Close the back of a small camera head after its insides are fitted. The part carries no load beyond handling, but it is in full view and no fastener may show.

Datum: middle of the head's rear rim, depth measured forward; x to the right seen from the front, y up.

- Opening: rounded rectangle 26.6 × 25.8 mm, with corners of radius 6.9 mm, sides bowed out by about 0.3 mm and a ledge 1.1 mm deep. Beyond it the bore is 25.7 × 24.9 mm, with corners of radius 6.4 mm. From a depth of 2.4 mm a wall closes the bore's right side beyond x 11.2.
- Three catches, 4 mm wide, stand on the inner wall with their holding faces 10 mm deep. Two are at x 3.2, their crests at y ±11.67. One is on the left, its crest at x −12.2, y 0.
- A metal plate and its screws fill x −7.4 to 0.6, y ±11.2, from a depth of 4.8 mm.

The shell is moulded PC-ABS and the colour must match. Yearly number: 150,000.

To match the shell in colour and texture, the cover is moulded in the same PC-ABS. Clips formed with it leave the outside free of fasteners.

A 1.1 mm plate fills the ledge flush, with 0.12 mm of play all round. A spigot 1.2 mm long centres it in the bore and ends 0.1 mm short of the wall on the right.

Three clips, 4 mm wide and about 1.15 mm thick, reach to the catches. The upper and lower ones pass 0.6 mm beside the metal plate. Each barb hooks 0.38 mm behind its catch. Over a free length of 7.7 mm that strains the root by 1.5 × 1.25 × 0.38 / 7.7² = 1.2 %, which PC-ABS stands. Sloped tips let the cover snap in with a push.

The outer face has seven staggered rings of 34 blind dimples, shrinking from 1.2 to 0.5 mm toward a plain middle. The deepest goes in 0.3 mm and leaves 0.8 mm of wall.

CAD program (build123d, mm):

```python
"""Rear cover. x and y are the brief's; z points forward from 14 mm inside the rear rim, so z = depth - 14."""

from functools import cache
from build123d import *

PLAY = 0.12  # each side of the cover
HEAD_PLAN = (14.4, 14, 8, 0.25)
HEAD_HALF = 14
MOUTH_INSET = 1.1
HEAD_WALL, WAIST_Z, FACE_T, SPIGOT_L = 1.65, -4, 1.1, 1.2  # the shell's wall is thickest at WAIST_Z, where its mould's cores meet
BEAD, CLIP, CLIP_BARB, CLIP_X = 0.5, (1.15, 4), 0.42, 3.2  # the rear cover's three clips and the beads that they catch on
DIMPLES_OUT = [(0, 11), (2, 11), (4.1, 10.9), (6.3, 10.6), (8.6, 9.6), (10.4, 7.6), (11.2, 5.3), (11.5, 3.1), (11.5, 1)]
DIMPLES_IN = [(0, 8), (2, 8), (3.9, 7.9), (5.6, 7.7), (6.9, 7.1), (7.8, 6.1), (8.2, 4.7), (8.4, 2.9), (8.5, 1)]
DIMPLE_RINGS = [(0, 1.2), (0.25, 1.05), (0.43, 0.9), (0.62, 0.8), (0.77, 0.7), (0.9, 0.6), (1, 0.5)]


def squircle(plan, inset=0.0):
    """A rounded square of eight tangent arcs: four crowned sides and four corners."""
    a, b, r, crown = plan
    centre = Vector(a - crown - r, b - crown - r)
    ways = [Vector((centre.Y**2 - crown**2) / (2 * crown), centre.Y), Vector(1, 1), Vector(centre.X, (centre.X**2 - crown**2) / (2 * crown))]
    quarter = [centre + way.normalized() * (r - inset) for way in ways]
    half = [*quarter, Vector(0, b - inset), *(Vector(-p.X, p.Y) for p in quarter[::-1]), Vector(inset - a, 0)]
    points = [*half, *(-p for p in half), half[0]]
    with BuildSketch() as outline:
        with BuildLine():
            for k in range(0, 16, 2):
                ThreePointArc(*points[k:k + 3])
        make_face()
    return outline.sketch


def outline(points, radius=0.0):
    """A polygon with rounded corners."""
    turn = sum(a[0] * b[1] - b[0] * a[1] for a, b in zip(points, [*points[1:], points[0]]))
    with BuildSketch() as shape:
        Polygon(*(points if turn > 0 else points[::-1]), align=None)
        if radius:
            fillet(shape.vertices(), radius)
    return shape.sketch


def boss(sketch, root, tip, draft=0.0, mode=Mode.ADD, on=Plane.XY):
    """Extrudes a sketch from root to tip, up or down, narrowing by the draft."""
    for face in sketch.faces():
        solid = Solid.extrude(face, (0, 0, tip - root))
        if draft:
            solid = solid.draft([f for f in solid.faces() if abs(f.normal_at().Z) < 0.5], Plane((0, 0, 0), z_dir=(0, 0, tip - root)), draft)
        add(on.location * Pos(0, 0, root) * solid, mode=mode)


def pocket(sketch, mouth, floor, draft=0.0, on=Plane.XY):
    boss(sketch, mouth, floor, draft, Mode.SUBTRACT, on)


CLIP_SEATS = [Pos(CLIP_X, side * (HEAD_PLAN[1] - HEAD_WALL - 0.18)) * Rot(0, 0, side * 90) for side in (1, -1)] + [Pos(HEAD_WALL + 0.03 - HEAD_PLAN[0], 0) * Rot(0, 0, 180)]


def window_outline(grow=0.0):
    return squircle(HEAD_PLAN, MOUTH_INSET + PLAY - grow)


def dimples():
    """(x, y, diameter): every second ring stands in the gaps of its neighbours."""
    def ring(quarter):
        right = [*quarter, *((x, -y) for x, y in quarter[::-1])]
        return [Vector(p) for p in (*right, *((-x, y) for x, y in right[-2:0:-1]))]
    for k, (share, d) in enumerate(DIMPLE_RINGS):
        points = [a + (b - a) * share for a, b in zip(ring(DIMPLES_OUT), ring(DIMPLES_IN))]
        for p, q in zip(points, [*points[1:], points[0]]):
            yield *list((p + q) / 2 if k % 2 else p)[:2], d


def clip():
    """One of the rear cover's clips, about its seat on the shell's wall."""
    root, face, catch = FACE_T - HEAD_HALF, -BEAD - 0.04, WAIST_Z + 0.03
    with BuildPart() as finger:
        with BuildSketch(Plane.XZ):
            add(outline([(face - CLIP[0] - 0.5, root), (face, root), (face, catch), (face + CLIP_BARB, catch), (face + CLIP_BARB, catch + 0.3), (face - 0.2, catch + 1.5),
                         (face - CLIP[0] + 0.1, catch + 1.5), (face - CLIP[0] - 0.1, root + 0.4)]))
        extrude(amount=CLIP[1] / 2, both=True)
    return finger.part


@cache
def make_rear_cover():
    """It carries nothing: a spigot centres it, and three clips hold it on its ledge."""
    inside = FACE_T - HEAD_HALF
    with BuildPart() as cover:
        boss(window_outline(), -HEAD_HALF, inside)
        boss(squircle(HEAD_PLAN, HEAD_WALL + 0.03), inside, inside + SPIGOT_L, 3)
        pocket(squircle(HEAD_PLAN, HEAD_WALL + 1.1), inside + SPIGOT_L + 0.1, inside, 3)
        add([seat * clip() for seat in CLIP_SEATS])
        add([Pos(x, y, -HEAD_HALF - 0.375 * d) * Solid.make_sphere(0.625 * d).rotate(Axis.X, 90).rotate(Axis.Y, 90) for x, y, d in dimples()], mode=Mode.SUBTRACT)
    return cover.part


result = make_rear_cover()
```
